A small robot has its power switch behind a panel in its back. This piece carries the finger's push to the switch.

Depths are from the panel's outer face, positions from the lever's mid-travel.

- Lever: 2.0 mm long in the direction of travel, 1.5 mm wide, its tip 0.2 mm below the face. It moves 1 mm each way, and the switch's own ends stop it.
- Switch body: its top lies 4.2 mm below the face.
- Panel: 1.5 mm thick, with an opening of 6.8 mm along the travel by 4.2 mm.
- Behind the panel, two posts leave 10.4 mm free along the travel.
- The robot's back lies 1.8 mm outside the panel's face. Nothing may stand out beyond it.
- It must not come out through the opening.
- Indoor use by children; 50,000 a year.

A knob on a flange does it, in one ABS moulding gated on the flange. The knob is 4.2 x 3.6 mm and stands 1.2 mm proud of the panel, still 0.6 mm inside the back. At each end of travel it stays 0.3 mm off the opening's edge, so the switch does the stopping.

The flange, 5.6 mm wide and 1.2 mm thick, overlaps the opening by 0.7 mm on each long side and keeps the piece in. To cover the opening's ends as well it would have to be 8.8 mm long, and with 2 mm of travel that is more than the 10.4 mm between the posts. I make it 7.9 mm and accept a gap of about 0.45 mm behind the flange at each end of travel.

The lever's pocket is 2.15 x 1.65 mm, which leaves walls of about 1 mm.

CAD program (CadQuery, mm):

```python
"""Switch slider. Built along z from the back of its flange, which keeps it behind the panel. It slips over the switch's lever, whose own ends stop it."""

import cadquery as cq

RIB = 1.2
PLAY = 0.1
PORT_BOARD_AT = 6.5
PANEL_AT = 14.2
PANEL_BACK = 12.7
CONTROL_PLAY = 0.3
SWITCH_BODY = (8.5, 3.7, 3.5)
SWITCH_LEVER = (2, 1.5, 4)
SWITCH_TRAVEL = 2
KNOB = (4.2, 3.6)
SLIDER_AT = PANEL_BACK - CONTROL_PLAY - RIB
BASE = (True, True, False)

lever_end = PORT_BOARD_AT + SWITCH_BODY[2] + SWITCH_LEVER[2]
slider = (
    cq.Workplane("XY")
    .box(KNOB[0] + 2 * SWITCH_TRAVEL - CONTROL_PLAY, KNOB[1] + 2, RIB, centered=BASE)
    .union(cq.Workplane("XY").box(*KNOB, PANEL_AT + 1.2 - SLIDER_AT, centered=BASE))
    .faces(">Z")
    .edges()
    .chamfer(0.4)
    .cut(
        cq.Workplane("XY").box(
            SWITCH_LEVER[0] + 1.5 * PLAY,
            SWITCH_LEVER[1] + 1.5 * PLAY,
            lever_end - SLIDER_AT,
            centered=BASE,
        )
    )
)

result = slider
```
